The roof of an air shower is a pan of 1.2 mm painted steel. Over each door its side wall is cut away below, along 874 mm, to clear the door frame. That edge needs stiffening and a sealing face.

- Datum: the cut edge and the wall's inner face. The roof's inward lip has its underside 50.1 mm above the cut edge.
- The door frame's top is 3.5 mm below the cut edge. A sponge tape, 5 mm thick when free, lies on it from 1.2 to 12.2 mm inward and needs a flat face above it.
- A door closer pulls on the wall with up to 280 N, 158 mm from the door's middle. Its 5 mm tapped plate lies against the wall's inner face, from 1.2 to 37.2 mm up.
- Nuts under the lip begin 29.8 mm inward. Lifting sleeves stand 583 mm to each side of the door's middle.
- Wiped with 70% isopropanol; 600 a year.

On its own, the cut wall is a thin sheet hanging from the lip, and the closer pulls near its free edge. This part closes wall and lip to a box. It is laser cut from 1.2 mm DC01, folded with two bends, welded into the roof and powder coated with it.

The lower face is level with the cut edge and 24 mm deep. It squeezes the 5 mm tape to 3.5 mm, or by 30%. The upright face stands 5.8 mm short of the lip's nuts and leaves room for the closer's plate. A 15 mm flange under the lip takes the upper welds.

Over the 874 mm gap, the closer's pull gives 280 x 0.279 x 0.595 / 0.874 = 53 N m. The box alone, without the rest of the lip, has about 1580 mm³ against it, so its stress is about 34 MPa, far below yield.

The header is 1140 mm long. It runs 133 mm past each end of the cut, into the full-height wall, and stops 13 mm before the lifting sleeves.

CAD program (FreeCAD, mm):

```python
"""Door header. Closes the roof's wall and lip to a box over each door. Its underside is the head seal's seat; 280 N at the closer's shoe stress the box to 35 MPa."""

import FreeCAD as App
import Part
from FreeCAD import Vector

SHEET = 1.2  # cabinets, base, roof and wall panels
RIM = 15  # spot-weld flanges
HEIGHT = 2100
FRAME_H = 2035
FRAME_Z = 9
HEAD_GAP = 3.5
FRAME_TOP = FRAME_Z + FRAME_H
HEADER_L, HEADER_DEEP, HEADER_Z = 1140, 24, FRAME_TOP + HEAD_GAP


def long_edges(shape, y):
    """Edges along the header's whole length at depth y."""
    return [e for e in shape.Edges
            if abs(e.BoundBox.XLength - HEADER_L) < 1e-3 and abs(e.CenterOfMass.y - y) < 1e-3]


high = HEIGHT - 2 * SHEET - HEADER_Z
x = -HEADER_L / 2
section = Part.Face(Part.makePolygon([
    Vector(x, 0, 0),
    Vector(x, HEADER_DEEP, 0),
    Vector(x, HEADER_DEEP, high),
    Vector(x, HEADER_DEEP - RIM, high),
    Vector(x, HEADER_DEEP - RIM, high - SHEET),
    Vector(x, HEADER_DEEP - SHEET, high - SHEET),
    Vector(x, HEADER_DEEP - SHEET, SHEET),
    Vector(x, 0, SHEET),
    Vector(x, 0, 0),
]))
header = section.extrude(Vector(HEADER_L, 0, 0))

# the bends' inside radius is one thickness
header = header.makeFillet(SHEET, long_edges(header, HEADER_DEEP - SHEET))
header = header.makeFillet(2 * SHEET, long_edges(header, HEADER_DEEP))

result = header
Part.show(result)
```
